A robot's battery slides in from the tail over a steel floor plate. Something has to keep it from sliding back out, yet come away quickly when the battery is changed.

The pack weighs 12.5 kg, is 226 mm wide, and its rear face is flat up to its handle, about 87 mm above the floor plate. The floor plate is 4.76 mm thick, can be tapped, and ends 28 mm behind the pack at the middle, 25 mm at 80 mm to either side. A strap elsewhere holds the pack down.

Allow for 3 g rearward while the robot is being trucked between sites. The pack may lean on your part at any height. It is reached from behind and above with the rear shell off. Yearly need: 300.

At 3 g the pack pushes back with 370 N. A low angle across its rear face is enough, laser cut from 3 mm S235, bent once and zinc plated.

The upright is 30 mm high and 160 mm wide, well below the handle. If the whole load acts at its top edge, bending near the foot is about 40 MPa. A wide contact also keeps the pack from twisting round a single point.

The foot is 24 mm long and ends 4 mm inside the floor's edge, or 1 mm at its corners. Two M4 screws, 140 mm apart, hold it from above, 16 mm behind the pack. The load tries to tip the angle about the foot's rear edge, 8 mm behind the screws: 370 × 30 / 8 is 1.4 kN, or 0.7 kN a screw, which M4 carries.

Two screws out, and the pack slides free once its strap is off.

The model, in CadQuery:

```python
"""Battery stop. x points to the robot's rear: the pack's rear face lies at x = 380, the floor plate's top at z = 32.76."""

import cadquery as cq

FLOOR_T = 4.76
BRACKET_T = 3.04
BEND_R = 3.5
FLOOR_Z, DECK_Z = 28, 100
BATTERY, BATTERY_Y = (226, 144, 178), 308
BATTERY_STOP, BATTERY_STOP_X = (24, 160, 30), 70  # foot, width and height
FRONT = "XZ"  # its normal points to -y, along the stop's width
SIDES = (-1, 1)
FLOOR_TOP = FLOOR_Z + FLOOR_T
BATTERY_BACK = BATTERY_Y + BATTERY[1] / 2
BATTERY_STOP_SCREWS = [(side * BATTERY_STOP_X, BATTERY_BACK + 16) for side in SIDES]

foot, width, height = BATTERY_STOP
outer = (BATTERY_BACK, FLOOR_TOP)
inner = (BATTERY_BACK + BRACKET_T, FLOOR_TOP + BRACKET_T)

stop = (
    cq.Workplane(FRONT)
    .polyline([
        outer,
        (BATTERY_BACK + foot, outer[1]),
        (BATTERY_BACK + foot, inner[1]),
        inner,
        (inner[0], FLOOR_TOP + height),
        (outer[0], FLOOR_TOP + height),
    ])
    .close()
    .extrude(width / 2, both=True)
    .edges(cq.selectors.NearestToPointSelector((inner[0], 0, inner[1])))
    .fillet(BEND_R)
    .edges(cq.selectors.NearestToPointSelector((outer[0], 0, outer[1])))
    .fillet(BEND_R + BRACKET_T)
)

holes = (
    cq.Workplane("XY")
    .pushPoints([(y, x) for x, y in BATTERY_STOP_SCREWS])
    .circle(4.5 / 2)
    .extrude(DECK_Z)
)

result = stop.cut(holes)
```
